The hollow lower arm of a palletizing robot has a window in its back, through which its cables are reached. This part closes it.

- The window is about 115 by 135 mm, in a flat pad of 164 by 184 mm with corners rounded to 22 mm, left as cast.
- Four M6 threads stand round it, ±66.9 mm across and ±76.9 mm along from its centre.
- A foam gasket of 3 mm lies between. Spacer rings, 10 mm across and 2 mm high, sit on the screws and set how far it is squeezed.
- No load but its own weight as the arm swings, and now and then a knock.
- It must keep out feed dust and splashed water, and come off with one hex key.
- 60 are needed a year.

Nothing here needs depth or a rim, so a flat plate will do. I have it laser-cut from S235 and powder-coated, which costs no tooling.

It measures 160 by 180 mm and so stays inside the pad's edge all round, by 2 mm along the sides and 1.1 mm at the corners, where nothing can catch under it. Corners are rounded to 18 mm. The four 6.6 mm holes lie 13 mm from the edges, leaving sound metal under the screw heads.

The gasket has to stay pressed between the screws, and the longest gap is 154 mm. I take 4 mm plate, so the edge stays flat there against soft foam. The screws clamp plate, spacer and pad metal to metal; the gasket can't be crushed, however hard someone tightens them.

The part in CadQuery (millimetres):

```python
"""Arm cover."""

import cadquery as cq

CLEARANCE = {3: 3.4, 4: 4.5, 5: 5.5, 6: 6.6, 8: 9, 10: 11, 12: 13.5, 16: 17.5, 20: 22}
w, h, r, t = 160, 180, 18, 4
rim, screw, across, up = 22, 6, 2, 2

pull = 0.3 * max(r - rim / 2, 0)
screw_dx = w - rim - 2 * pull
screw_dy = h - rim - 2 * pull

result = (
    cq.Workplane("XY")
    .box(w, h, t, centered=(True, True, False))
    .edges("|Z")
    .fillet(r)
    .faces(">Z")
    .workplane(origin=(0, 0, t))
    .rarray(screw_dx, screw_dy, across, up)
    .hole(CLEARANCE[screw])
)
```
